It pumps dirty water up through a pool robot. Heights are measured from the tip of the motor shaft, upward positive.

- Shaft 8, with one flat (7 over it) along its last 13 mm, and an M3 thread 9 deep in its end. Screw M3 × 8, head 5.6.
- Duct round it from −15 to +20, bore 64.5 narrowing to 63.8.
- Shaft seals end at −21, the boss round them at −20.4; a grille begins at +21.
- 250 l/min at 2,500 rpm; the motor gives 0.17 N m rated and 0.35 at peak.
- The owner takes it off upward, to clear hair.
- Chlorinated water with fine sand; 30,000 a year.

Start from the flow. In a 64 mm duct with a slim hub, 250 l/min move at 1.4 m/s. A pitch of 45 at 2,500 rpm advances 1.9 m/s, which leaves a quarter for slip.

The diameter is 63, about 0.6 clear of the duct at the tips. Three blades, each 23 to 25 wide over their outer half, don't overlap when seen from above. The mould therefore opens straight along the shaft, with no slides. The blades are about 2.3 thick at the root and 1.3 at the tip, with a camber of 4 % and edges 0.8 thick, measured along the shaft.

Glass-filled polypropylene keeps thin blades stiff and takes up hardly any water, so the tip gap stays.

The hub is 14.4 across and 20 long. Its D-shaped bore grips 12 mm of shaft and narrows inward, so it seats without rattle. Above the shaft's tip, 3 mm of floor takes the screw, whose head lies sunk in the hub.

The model, in FreeCAD:

```python
"""Propeller. The tip of the motor shaft lies at z = 172, and z points upward."""

import math
import FreeCAD as App
import Part
from FreeCAD import Vector

SIDES = (1, -1)
DRAFT = 1.0
PIN_DRAFT = 0.6
SHAFT_D = 8
SHAFT_FLAT = 7
PROP_D, PROP_Z, PROP_PITCH, BLADES, SHAFT_TOP = 63, 160, 45, 3, 172
BLADE_PLAN = [(5, 4.5), (12, 9), (20, 12), (26, 12.5), (PROP_D / 2 + 0.5, 11.5)]  # distance from the axis, and half the width there
BLADE_Z, BLADE_T, BLADE_TAPER, BLADE_EDGE, CAMBER = 174, 2.6, 0.04, 0.8, 0.04  # the camber is a share of the width
AXIS = Vector(0, 0, 1)


def steps(first, last, count):
    return [first + (last - first) * k / count for k in range(count + 1)]


def lean(height, angle=DRAFT):
    return abs(height) * math.tan(math.radians(angle))


def pin(d, z0, z1, draft=PIN_DRAFT):
    """A round boss or core pin, d across at z0; it narrows toward z1 by the draft, or widens if that is negative."""
    base, direction = Vector(0, 0, z0), Vector(0, 0, z1 - z0)
    if not draft:
        return Part.makeCylinder(d / 2, abs(z1 - z0), base, direction)
    return Part.makeCone(d / 2, d / 2 - lean(z1 - z0, draft), abs(z1 - z0), base, direction)


def d_pin(d, flat, z0, z1, draft=PIN_DRAFT):
    """A round pin of diameter d with one flat, toward +x; round and flat narrow toward z1 by the draft."""
    x0 = flat - d / 2
    x1 = x0 - lean(z1 - z0, draft)
    side = Part.makePolygon([Vector(-d, -d, z0), Vector(x0, -d, z0), Vector(x1, -d, z1), Vector(-d, -d, z1), Vector(-d, -d, z0)])
    return pin(d, z0, z1, draft).common(Part.Face(side).extrude(Vector(0, 2 * d, 0)))


def curve(points):
    spline = Part.BSplineCurve()
    spline.interpolate(Points=points, Parameters=[float(k) for k in range(len(points))])
    return spline.toShape()


def blade_slant(x):
    return math.hypot(1, PROP_PITCH / (2 * math.pi * x))


def blade_height(x, y, half):
    """The middle of a blade: a screw of constant pitch, cambered across its width. Turned about +z, it blows upward."""
    return BLADE_Z - PROP_PITCH * math.atan2(y, x) / (2 * math.pi) - 2 * half * CAMBER * blade_slant(x) ** 2 * (1 - (y / half) ** 2)


def blade_section(x, half):
    """Thickest in the middle, with a land at each edge."""
    swell = (BLADE_T - BLADE_TAPER * x) * blade_slant(x) - BLADE_EDGE
    face, back = ([Vector(x, y, blade_height(x, y, half) + s * (BLADE_EDGE + swell * (1 - (y / half) ** 2)) / 2) for y in steps(-s * half, s * half, 4)]
                  for s in SIDES)
    return Part.Wire([curve(face), Part.makeLine(face[-1], back[0]), curve(back), Part.makeLine(back[-1], face[0])])


top = PROP_Z + 20
sections = [blade_section(x, half) for x, half in BLADE_PLAN]
# the seam of the cylinder is turned away from the blade
disc = pin(PROP_D, PROP_Z, top, draft=0).rotated(Vector(0, 0, 0), AXIS, 180)
blade = Part.makeLoft(sections, True, False, False, 8).common(disc).Solids[0]
blades = [blade.rotated(Vector(0, 0, 0), AXIS, 360 / BLADES * k) for k in range(BLADES)]

hub = [pin(14.4, BLADE_Z, end) for end in (PROP_Z, top)]
propeller = hub[0].multiFuse(hub[1:] + blades).removeSplitter()
for core in (d_pin(SHAFT_D + 0.28, SHAFT_FLAT + 0.28, PROP_Z, SHAFT_TOP), pin(3.3, SHAFT_TOP, top, draft=0),
             pin(8, SHAFT_TOP + 3, top, draft=-DRAFT), pin(SHAFT_D + 1.2, PROP_Z, PROP_Z + 0.6, draft=45)):
    propeller = propeller.cut(core)

result = propeller.removeSplitter()
Part.show(result)
```
